Three mains wires, each 1.6 over the insulation, pass side by side through a slot in a motor's aluminium housing. Keep them off its edges. The slot is 6.6 x 3.4 with round ends, in a wall 2 thick at its middle, up to 2.4 at the slot's ends, and flat on the outside.

One neighbour is close: an earth washer, 6 across, lies flat on the housing. From the slot's middle its centre is 6.4 along the slot and 1.05 to the side.

The part must stay put while the wires are threaded through from outside. A sealed cap covers the place, so it needn't keep water out. The housing reaches 100 °C. Plan for 20,000 a year.

The edges of the slot would cut the insulation in time, so the slot is lined with rubber. NBR, pressed in a shut mould, takes the 100 °C and can be squeezed in by hand.

The lining is 0.75 thick as moulded, round an opening of 5.4 x 2.2. The body is 0.15 larger than the slot all round, so it holds by its own squeeze. It is 2 deep, as deep as the wall at the slot's middle. At the ends up to 0.4 of the wall stays bare below it, but that edge lies so far behind the lining's face that a wire would have to turn off by some 60 degrees to touch it.

The opening is moulded larger than the wires need, because the squeeze closes it by 0.15 all round. Three wires of 1.6 abreast need 4.8 x 1.6. An opening of 4.9 x 1.7 would close to about 4.6 x 1.4 and not let them through. The 5.4 x 2.2 leaves about 5.1 x 1.9 in the slot, and the wires fit in one row.

A rim 0.85 high stops it from being pushed through. It overlaps the housing by 0.4 along the two long sides only. At the ends it is shorter than the body, 6.5 against 6.9, because the earth washer lies right beside one of them; a rim there would get under the washer and spoil the earth contact. Even a rim just as long as the body would clear the washer by only 0.02, which moulded rubber can't hold. The 6.5 leaves 0.2.

CAD program (CadQuery, mm):

```python
"""Wire grommet. Lines the housing's slot; the rims along its sides lie on the housing at z = 0."""

import cadquery as cq

WIRE_SLOT = (6.6, 3.4)  # length, width
GROMMET_WALL, GROMMET_RIM, GROMMET_DEEP, GROMMET_GRIP = 0.6, 0.4, 2, 0.15  # the grip adds to the wall, and closes the opening by as much in the slot
GROMMET_RIM_L, GROMMET_RIM_H = 6.5, 0.85  # its length clears the earth washer by 0.2

length, width = WIRE_SLOT
rim = (
    cq.Workplane("XY")
    .rect(width + 2 * GROMMET_RIM, GROMMET_RIM_L)
    .extrude(GROMMET_RIM_H)
    .edges("|Z")
    .fillet(width / 2 + GROMMET_GRIP)
)
body = (
    cq.Workplane("XY")
    .slot2D(length + 2 * GROMMET_GRIP, width + 2 * GROMMET_GRIP, 90)
    .extrude(-GROMMET_DEEP)
)
opening = (
    cq.Workplane("XY")
    .slot2D(length - 2 * GROMMET_WALL, width - 2 * GROMMET_WALL, 90)
    .extrude(GROMMET_DEEP, both=True)
)
grommet = rim.union(body).cut(opening)

result = grommet
```
